Frame inside a robot hand, 200 a year. Datum: wrist-face centre; x to little finger, y out of palm, z to fingertips.

Finger pivots: (−27.5, −1, 104), (−9.2, −1, 107), (9.2, −1, 104), (26.2, 1, 100.5). From each pivot, a drive's face lies at y 10.8, x −7.8 to 6.9, below z −8.6. It has M1.6 threads at x −6.1 and 5.3, z −10.6, −14.8, −24, and 2 mm dowels at (−6.1, −27.5), (5.3, −19.3). Its 7 mm link reaches y 11.6, down to z −19. Its nut slides in a guide, x −4.5 to 3.7, that is open at the face; this frame closes it. Below z −33.5 its foot stands out to y 12.2, x −7.8 to 4.8.

A fifth such drive, which swings the thumb, lies crosswise, x up, z 15° off −x toward +y, pivot (−24.5, 9.5, 40). Its link is slimmer and reaches only y 10.6, short of the face. Its spindle needs a 4 mm bush near z 30.

Fixings: platform z 10.5, M2.5 at (−1.9, 14.8), (6.4, 12.6), (0.6, 6.7); M2 standoffs ending at y 9.8, x −19.9 and 16.1, z 69; M1.6 cover screw x 1, z 85, seat y 18.5; gear-guard screws x −1.5, z 56.6 and 60.6, guard's face y 13.1. Two tabs of the back shell, at x −37 and 36, z 80.6, end at y 2.4 and 5.2; the frame bears on them.

Load: 10 N backward per fingertip, near z 190.

Five drives must stand true to each other, so I mill the frame in one piece from 7075.

A plate on the palm side of the finger drives is 2.3 mm thick and spot-faced to 2 mm under the screw heads. It steps 2 mm toward the palm for the little finger. Grooves 7.4 mm wide and 0.9 mm deep let the moving links pass and leave 1.4 mm of plate. Two narrow ears reach down to the standoffs.

A spine 25 mm wide and 3 mm thick joins the plate to the column that carries the cross-lying drive. If the spine took the whole load alone, 40 N × 133 mm over a section modulus of 34.8 mm³ at the gear-guard holes would give 153 MPa, well inside 7075. The wall that the cross-lying drive is screwed to is weaker: at its lower row of holes, 40 N × 156 mm over 22.3 mm³ would give 280 MPa, still inside the 500 MPa or so at which 7075-T6 yields. The standoffs relieve both further.

The column stands on the platform with three M2.5 threads, 6 mm deep. A lug 4 mm thick holds the spindle's lower bush. The dowel holes are 2.03 mm, a slip fit, so that a drive can be taken off again.

The part in CadQuery (millimetres):

```python
"""Chassis. A plate that carries the four fingers and closes their guides, on a column that carries the thumb."""

import math
import cadquery as cq

FINGERS = {  # knuckle, size, degrees bent at rest
    "index": ((-27.5, -1, 104), "", 5.5),
    "middle": ((-9.2, -1, 107), " long", 5),
    "ring": ((9.2, -1, 104), "", 4),
    "little": ((26.2, 1, 100.5), " short", 3.5),
}
TONGUE = 3.5  # half the width of a finger's link
LEAD_IN = 0.3
BUSH = 4
BODY_LEFT = -7.8
BODY_RIGHT = 6.9
BODY_FACE = 10.8
BODY_TOP = -8.6
CLEVIS_WAY = (TONGUE + 0.2, 11.7, -20.6)  # half the width, floor and end of the link's groove in the plate that closes the guide
MOUNT_HOLES = [(x, z) for x in (-6.1, 5.3) for z in (-10.6, -14.8, -24)]  # M1.6, in the face
DOWELS = [(-6.1, -27.5), (5.3, -19.3)]
DOWEL_SLIP = 2.03
SWING_AT = (-24.5, 9.5, 40)
SWING_OPEN = 165
LUG, LUG_UNDER, LUG_TOP = 4.3, 28, 32  # the chassis' lug under the swing drive
SKIN_ROWS = [
    (0, 23.9, 23.9, 23.9, 23.9, 2, 2, 2), (5, 23.9, 23.9, 23.9, 23.9, 2, 2, 2), (11, 23.9, 23.9, 23.9, 23.9, 2, 2, 2), (20, 25.6, 24.5, 23.3, 24, 2, 2, 2.1),
    (31, 29.6, 27, 21.7, 23.8, 2, 2.3, 2.5), (42, 34.2, 30.5, 20.1, 23.4, 2.1, 2.6, 3.1), (54, 38, 35, 18.9, 22.6, 2.1, 2.8, 3.9), (66, 39.7, 38, 17.3, 21.8, 2.1, 3, 4.6),
    (80, 40, 39.6, 15.7, 21.2, 2.1, 3.1, 4.8), (94, 40, 40, 14.5, 20.6, 2.2, 3.2, 4.8), (108, 40, 40, 13.7, 20, 2.2, 3.2, 4.8),
]
LUG_WIDE = 4.2
LUG_END = 2.2
WRIST_HIGH = 10.5
SIDE_SCREWS = [(-1, 0.2, 80.6), (1, 3, 80.6), (-1, -2, 19.7), (1, -1, 19.7), (-1, 2.4, 19.7)]  # side, y, z
TOP_SCREW, TOP_BOSS = (1, 85), 2.5
GUARD_SCREWS = [(-1.5, 56.6), (-1.5, 60.6)]
PLATE, SPOT_FACE, LAND_END, SPINE, SPINE_BACK, SPINE_FACE, RIB_TOP = 2, 0.3, -29.4, (-13, 12), 13.1, 16.1, 87.3  # the chassis
PLATE_ENDS, POSTS = (-37.2, 35.4), [(-37.2, -35.6), (33.6, 36.8)]  # a post at each end bears on the shell's upper tab
STANDOFFS = [(-19.85, 69), (16.1, 69)]
EAR_WIDE = 3.8
SWING_WALL, SWING_TOP, COLUMN, CHASSIS_FOOT, CHASSIS_TOE = 14, (47.2, 53), (8, -32.5, -17), 18.5, (-29, -21)
FOOT_TAPPED = 6
MOUNT_TAPPED = 4.6
FOOT_SCREWS = [(11, -20.5), (11, -29), (3.8, -25)]  # M2.5, in the swing drive's y and z
M1_6 = (1.6, 0.35, 3, 1.1)
M2_5 = (2.5, 0.45, 4.5, 1.6)
CLEAR = {1.6: 1.8, 2: 2.2, 2.5: 2.7}


def between(rows, z, column):
    """A size of the rows at height z."""
    a, b = next((a, b) for a, b in zip(rows, rows[1:]) if z <= b[0])
    return a[column] + (b[column] - a[column]) * (z - a[0]) / (b[0] - a[0])


def belt(workplane, *circles):
    """The outline drawn tight round circles (centre, radius) that are listed counter-clockwise."""
    runs = []
    for (a, ra), (b, rb) in zip(circles, circles[1:] + circles[:1]):
        turn = math.atan2(b[1] - a[1], b[0] - a[0]) - math.acos((ra - rb) / math.dist(a, b))
        out = (math.cos(turn), math.sin(turn))
        runs.append(((a[0] + out[0] * ra, a[1] + out[1] * ra), (b[0] + out[0] * rb, b[1] + out[1] * rb)))
    shape = workplane.moveTo(*runs[0][0])
    for (_, q), (following, _) in zip(runs, runs[1:] + runs[:1]):
        shape = shape.lineTo(*q).tangentArcPoint(following, relative=False)
    return shape.close()


def box(x, y, z):
    """A block between two values of x, of y and of z."""
    return cq.Workplane("XY").box(x[1] - x[0], y[1] - y[0], z[1] - z[0], centered=False).translate((x[0], y[0], z[0]))


def through(points, y0, y1, radii=()):
    """A polygon in (x, z), drawn along y; radii are (corner, radius)."""
    body = cq.Workplane("XZ", origin=(0, y0, 0)).polyline(points).close().extrude(y0 - y1)
    for corner, radius in radii:
        x, z = points[corner]
        body = body.edges(cq.selectors.NearestToPointSelector((x, (y0 + y1) / 2, z))).fillet(radius)
    return body


def rods(points, diameter, y0, y1):
    """Cylinders at points (x, z), drawn along y."""
    return cq.Workplane("XZ", origin=(0, y0, 0)).pushPoints(points).circle(diameter / 2).extrude(y0 - y1)


SWING_FRAME = cq.Location(cq.Plane(SWING_AT, (0, 0, 1), (math.cos(math.radians(SWING_OPEN)), math.sin(math.radians(SWING_OPEN)), 0)))

height = SWING_AT[2]
column_back, column_far, column_near = COLUMN
lands = [(x + BODY_LEFT - 0.3, x + BODY_RIGHT + 0.3, y + BODY_FACE, z + LAND_END, z + BODY_TOP) for (x, y, z), _, _ in FINGERS.values()]
index, middle, third, little = lands
face = index[2] + PLATE
plate = [(PLATE_ENDS[0], index[3]), (little[0] - 0.3, third[3]), (little[0] - 0.3, third[4]), (middle[1], third[4]), (middle[1], middle[4]), (middle[0], middle[4]), (middle[0], index[4]), (PLATE_ENDS[0], index[4])]
step = [(SPINE[0], little[3]), (PLATE_ENDS[1], little[3]), (PLATE_ENDS[1], little[4]), (third[1] + 0.4, little[4]), (third[1] + 0.4, RIB_TOP), (SPINE[0], RIB_TOP)]
lug = belt(
    cq.Workplane("YZ", origin=(LUG_UNDER - height, 0, 0)),
    ((0, 0), LUG),
    ((column_back + 1.2, column_near - 1.2), 1),
    ((SWING_WALL - 1.2, column_near - 1.2), 1),
    ((BODY_FACE + 1, BODY_TOP - 1.6), 1),
).extrude(LUG_TOP - LUG_UNDER)

# about the swing drive: x is up
lower = (
    box((LUG_TOP - height, SWING_TOP[1] - height), (BODY_FACE, SWING_WALL), (column_far, BODY_TOP))
    .union(box((WRIST_HIGH - height, LUG_TOP - height), (column_back, SWING_WALL), (column_far, column_near)))
    .union(box((WRIST_HIGH - height, CHASSIS_FOOT - height), (1, SWING_WALL), CHASSIS_TOE))
    .union(lug)
    .copyWorkplane(cq.Workplane(cq.Plane((LUG_UNDER - height, 0, 0), (0, 0, 1), (-1, 0, 0))))
    .cskHole(BUSH, BUSH + 2 * LEAD_IN, 90)
    .cut(cq.Workplane("YZ", origin=(WRIST_HIGH - height, 0, 0)).pushPoints(FOOT_SCREWS).circle(M2_5[0] / 2).extrude(FOOT_TAPPED))
)

chassis = through(plate, index[2], face + SPOT_FACE, [(0, 2), (3, 1.65), (6, 1.65)])
chassis = chassis.union(through(step, little[2], little[2] + PLATE + SPOT_FACE, [(1, 4), (4, 1.65), (5, 4)]))
half, floor, low = CLEVIS_WAY
groove = through([(-half, 0), (-half, low), (half, low), (half, 0)], 0, floor, [(1, 1.65), (2, 1.65)])
for at, _, _ in FINGERS.values():
    chassis = chassis.cut(groove.translate(at))
for x, land, (_, y, z) in zip(POSTS, (index, little), SIDE_SCREWS):
    chassis = chassis.union(box(x, (y + LUG_END, land[2]), (z - LUG_WIDE / 2, z + LUG_WIDE / 2)))
for x, z in STANDOFFS:
    top = index[3] + EAR_WIDE / 2
    ear = (
        cq.Workplane("XZ", origin=(0, index[2], 0))
        .center(x, (z + top) / 2)
        .slot2D(top - z + EAR_WIDE, EAR_WIDE, 90)
        .extrude(-(PLATE + SPOT_FACE))
    )
    chassis = chassis.union(ear).cut(rods([(x, z)], CLEAR[2], face + 1, face - PLATE - 1))
chassis = (
    chassis.union(box(SPINE, (face, SPINE_FACE), (SWING_TOP[1] + 10, index[3] + 1.5)))
    .union(box(SPINE, (SPINE_BACK, SPINE_FACE), (SWING_TOP[0], index[3])))
    .union(box((SPINE[0], SPINE[0] + 6), (SPINE_FACE, SPINE_FACE + 1.6), SWING_TOP))
    .union(lower.val().moved(SWING_FRAME))
)
boss_top = between(SKIN_ROWS, TOP_SCREW[1], 4) - TOP_BOSS
chassis = chassis.union(rods([TOP_SCREW], 4.8, boss_top, boss_top - 5))
chassis = chassis.cut(rods([TOP_SCREW], M1_6[0], boss_top, boss_top - MOUNT_TAPPED))

# each bracket's screw holes, the room for their heads, and its dowel holes
seat = BODY_FACE + PLATE
bracket_holes = (
    rods(MOUNT_HOLES, CLEAR[1.6], seat, seat - PLATE - 0.1),
    rods(MOUNT_HOLES, M1_6[2] + 0.3, seat, seat + 8),
    rods(DOWELS, DOWEL_SLIP, BODY_FACE, BODY_FACE + 7),
)
brackets = (SWING_FRAME, *(cq.Location(at) for at, _, _ in FINGERS.values()))
for frame in brackets:
    for holes in bracket_holes:
        chassis = chassis.cut(holes.val().moved(frame))
chassis = chassis.cut(rods(GUARD_SCREWS, CLEAR[1.6], SPINE_FACE, SPINE_BACK))

result = chassis
```
